Background: a mains cord leaves a fan unit inside a cabinet, and a tug on it must not reach the motor's terminals.

- Cord: round, PVC jacket, 6.2 mm diameter, three cores.
- It lies across a plastic saddle 3 mm thick, measured along the cord. The saddle's top is level with two bosses, 8.4 mm in diameter and 20.6 mm apart, one on each side of the cord.
- Each boss has a pilot hole 11 mm deep for a 3.9 x 13 tapping screw.
- Pull along the cord: 60 N.
- The jacket must be gripped without being cut through.
- Self-extinguishing, V-0, since it touches a mains cord.
- Quantity: 50,000 a year.

Friction from a smooth strap would depend on how hard the screws are driven. This clamp has feet that stop on the bosses, so the squeeze is set by its shape. The groove is 6.3 mm wide and 5 mm high, which flattens the 6.2 mm cord by 1.2 mm.

Two blunt teeth in the roof, 0.8 mm high and 6 mm apart, press on either side of the 3 mm saddle. They bend the cord over it as well as biting the jacket. The 60 N hold still has to be proved by a pull test.

Arch and feet are 3 mm thick, which leaves 10 mm of each screw in its 11 mm hole. The outline is a slot shape 9 mm wide. It is moulded in PC-ABS V0 and parted under the feet; groove, teeth and holes all draw in one direction.

CAD program (CadQuery, mm):

```python
"""Cord clamp."""

import math

import cadquery as cq

WALL = 2
DRAFT = 1
EAR_HOLE = 4.5
CLAMP_PITCH = 20.6
CLAMP_W = 9
CLAMP_T = 3
CLAMP_GROOVE, CLAMP_TOOTH, CLAMP_TOOTH_PITCH = (6.3, 5), (1.2, 0.8), 6

wide, high = CLAMP_GROOVE


def arch(skin):
    """Drafted bar along Y with rounded top edges, skin larger than the groove."""
    bottom = wide / 2 + skin
    top = bottom - (high + skin) * math.tan(math.radians(2 * DRAFT))
    return (
        cq.Workplane("XZ")
        .polyline([(-bottom, 0), (bottom, 0), (top, high + skin), (-top, high + skin)])
        .close()
        .extrude(CLAMP_W, both=True)
        .edges("|Y")
        .edges(">Z")
        .fillet(WALL / 2 + skin)
    )


# One tooth, tapering down from the roof of the groove
tooth_y = CLAMP_TOOTH_PITCH / 2
root = CLAMP_TOOTH[0] / 2
tip = root - CLAMP_TOOTH[1] * math.tan(math.radians(20))
tooth = (
    cq.Workplane("YZ")
    .polyline([
        (tooth_y - root, high),
        (tooth_y - tip, high - CLAMP_TOOTH[1]),
        (tooth_y + tip, high - CLAMP_TOOTH[1]),
        (tooth_y + root, high),
    ])
    .close()
    .extrude((wide + WALL) / 2, both=True)
)

# Drafted outline of the whole clamp
outline = (
    cq.Workplane("XY")
    .slot2D(CLAMP_PITCH + CLAMP_W, CLAMP_W)
    .extrude(high + 2 * CLAMP_T, taper=DRAFT)
)

ear_holes = (
    cq.Workplane("XY")
    .rarray(CLAMP_PITCH, 1, 2, 1)
    .circle(EAR_HOLE / 2)
    .extrude(high)
)

result = (
    cq.Workplane("XY")
    .box(2 * CLAMP_PITCH, 2 * CLAMP_W, CLAMP_T, centered=(True, True, False))
    .union(arch(CLAMP_T))
    .cut(arch(0))
    .union(tooth)
    .union(tooth.mirror("XZ"))
    .intersect(outline)
    .cut(ear_holes)
)
```
